A turnstile for coils is turned by hand and locked at each quarter turn by a bolt that drops into a fixed socket plate. Heights count from the plate's upper face.

- Socket: 23 mm hole, 40 mm deep, 168 mm from the turning axis.
- Two guides turn with the drum, with 22.5 mm holes at heights 33 to 58 and 203 to 228.
- The bolt falls by its own weight, and 50 mm of lift must free it. It must neither drop through nor come out.
- It needs a grip for a gloved hand above the upper guide. The coil rails begin 140 mm to either side of the bolt.
- Load: someone leans on a beam's end, 1,030 mm out, with 500 N.
- 40 a year; oily hands, indoors.

Leaning on the beam puts 500 N x 1,030 / 168 = 3.1 kN across the bolt. Between lower guide and socket it is free over 33 mm, so it bends with about 100 Nm. A 22 mm round bar has 1,045 mm³: 97 MPa, well inside mild steel's 225 at this thickness.

Bolt and handle are one bar, bent cold through 90 degrees on a 35 mm radius, so there is no joint to work loose. The handle reaches 110 mm from the bolt's axis, enough for a glove and 30 mm short of the rails.

The lower end stands 37 mm into the socket, so 50 mm of lift clears it by 13. Two cross holes take 6 mm spring pins: one at height 231 rests on the upper guide, the other at 150 meets its underside after exactly 50 mm. The pins go in last, because the bent bar must first drop through both guides. It is zinc-plated.

The part in FreeCAD (millimetres):

```python
"""Latch bolt, as it stands when dropped. z counts from the floor; the socket plate's upper face is at z = 692."""

import FreeCAD as App
import Part
from FreeCAD import Vector

LATCH_D = 22
LATCH_Z = (655, 1035)
LATCH_GUIDES = (725, 895)
GUIDE_T = 25
LATCH_LIFT = 50
LATCH_HANDLE = 110
LATCH_BEND = 35


def drill(shape, diameter, spots, depth, normal):
    """Plain holes from a plane along its normal."""
    return shape.cut([Part.makeCylinder(diameter / 2, depth, spot, normal) for spot in spots])


LATCH_PINS = (LATCH_GUIDES[1] + GUIDE_T + 3, LATCH_GUIDES[1] - LATCH_LIFT - 3)

bend_z = LATCH_Z[1] - LATCH_BEND
shank = Part.makeCylinder(LATCH_D / 2, bend_z - LATCH_Z[0], Vector(0, 0, LATCH_Z[0]))
section = Part.Face(Part.Wire(Part.makeCircle(LATCH_D / 2, Vector(0, 0, bend_z))))
bend = section.revolve(Vector(-LATCH_BEND, 0, bend_z), Vector(0, -1, 0), 90)
handle = Part.makeCylinder(
    LATCH_D / 2, LATCH_HANDLE - LATCH_BEND, Vector(-LATCH_BEND, 0, LATCH_Z[1]), Vector(-1, 0, 0)
)
piece = shank.multiFuse([bend, handle]).removeSplitter()
piece = drill(piece, 6, [Vector(-LATCH_D, 0, z) for z in LATCH_PINS], 2 * LATCH_D, Vector(1, 0, 0))

result = piece
Part.show(result)
```
